- Connects a push-on earth lead to the metal cap of a small drive.
- Takes a push-on receptacle made for 6.3 × 0.8 mm blades to DIN 46244.
- Origin: axis of the M4 screw that holds it, on a bare round pad 7.4 mm across. The cap's face lies 0.4 mm below the pad.
- Screw head: 7.6 to 8 mm across.
- Connectors with nuts 20 mm over corners stand 24.5 mm to one side and 24.6 mm behind; the lead leaves forward.
- Fingers need room to push the receptacle on above the cap.
- Dust and splashes; must stay conductive.
- 3,000 a year.

The standard receptacle fixes the blade: 0.8 mm thick and 6.3 mm wide, with chamfered corners and a 1.7 mm latching hole 4 mm from the tip. Brass strip C260 conducts well, bends without cracking and can be pierced, trimmed and bent in one small die. Nickel plating keeps the contact faces clean in damp air.

The foot is 7.6 mm wide, about as wide as the screw's head, with a 4.3 mm hole. It stays flat for 4 mm in front of the screw's axis, so the head, at most 4 mm in radius, stays on the flat.

From there the blade rises at 45°. Lying flat it would leave the receptacle no room above the cap; upright it would stand out farther. The inside bend radius is 0.8 mm, equal to the thickness. The blade keeps the foot's full width for 1.5 mm past the bend, and this shoulder stops the receptacle.

CAD program (FreeCAD, mm):

```python
"""Earth tab."""

import FreeCAD as App
import Part
from FreeCAD import Vector

TAB_T, TAB_W, TAB_BACK, TAB_FLAT, TAB_HOLE = 0.8, 7.6, 4, 4, 4.3
BLADE_W, BLADE_L, TAB_SHOULDER, TAB_ANGLE, TAB_R, BLADE_HOLE, BLADE_HOLE_AT, BLADE_TIP = 6.3, 9.5, 1.5, 45, 0.8, 1.7, 4, 1

angle = TAB_ANGLE
flat = TAB_FLAT

bend = App.Placement(Vector(flat, 0, TAB_T + TAB_R), App.Rotation(Vector(0, 1, 0), -angle)) * App.Placement(
    Vector(0, 0, -TAB_T - TAB_R), App.Rotation()
)
w, b = TAB_W / 2, BLADE_W / 2
blade = [(0, w), (TAB_SHOULDER, w), (TAB_SHOULDER, b), (BLADE_L - BLADE_TIP, b), (BLADE_L, b - BLADE_TIP)]

foot = Part.makeBox(TAB_BACK + flat, TAB_W, TAB_T, Vector(-TAB_BACK, -w, 0))
corners = [e for e in foot.Edges if e.BoundBox.ZLength > TAB_T / 2 and e.CenterOfMass.x < 0]
foot = foot.makeFillet(0.5, corners)
foot = foot.cut(Part.makeCylinder(TAB_HOLE / 2, TAB_T + 2, Vector(0, 0, -1)))

end = Part.Face(Part.makePolygon([
    Vector(flat, -w, 0),
    Vector(flat, w, 0),
    Vector(flat, w, TAB_T),
    Vector(flat, -w, TAB_T),
    Vector(flat, -w, 0),
]))
curve = end.revolve(Vector(flat, 0, TAB_T + TAB_R), Vector(0, -1, 0), angle)

points = [Vector(x, -y, 0) for x, y in blade] + [Vector(x, y, 0) for x, y in reversed(blade)]
tongue = Part.Face(Part.makePolygon(points + [points[0]])).extrude(Vector(0, 0, TAB_T))
tongue = tongue.cut(Part.makeCylinder(BLADE_HOLE / 2, TAB_T + 2, Vector(BLADE_L - BLADE_HOLE_AT, 0, -1)))
tongue = tongue.transformed(bend.toMatrix())

result = foot.multiFuse([curve, tongue]).removeSplitter()
Part.show(result)
```
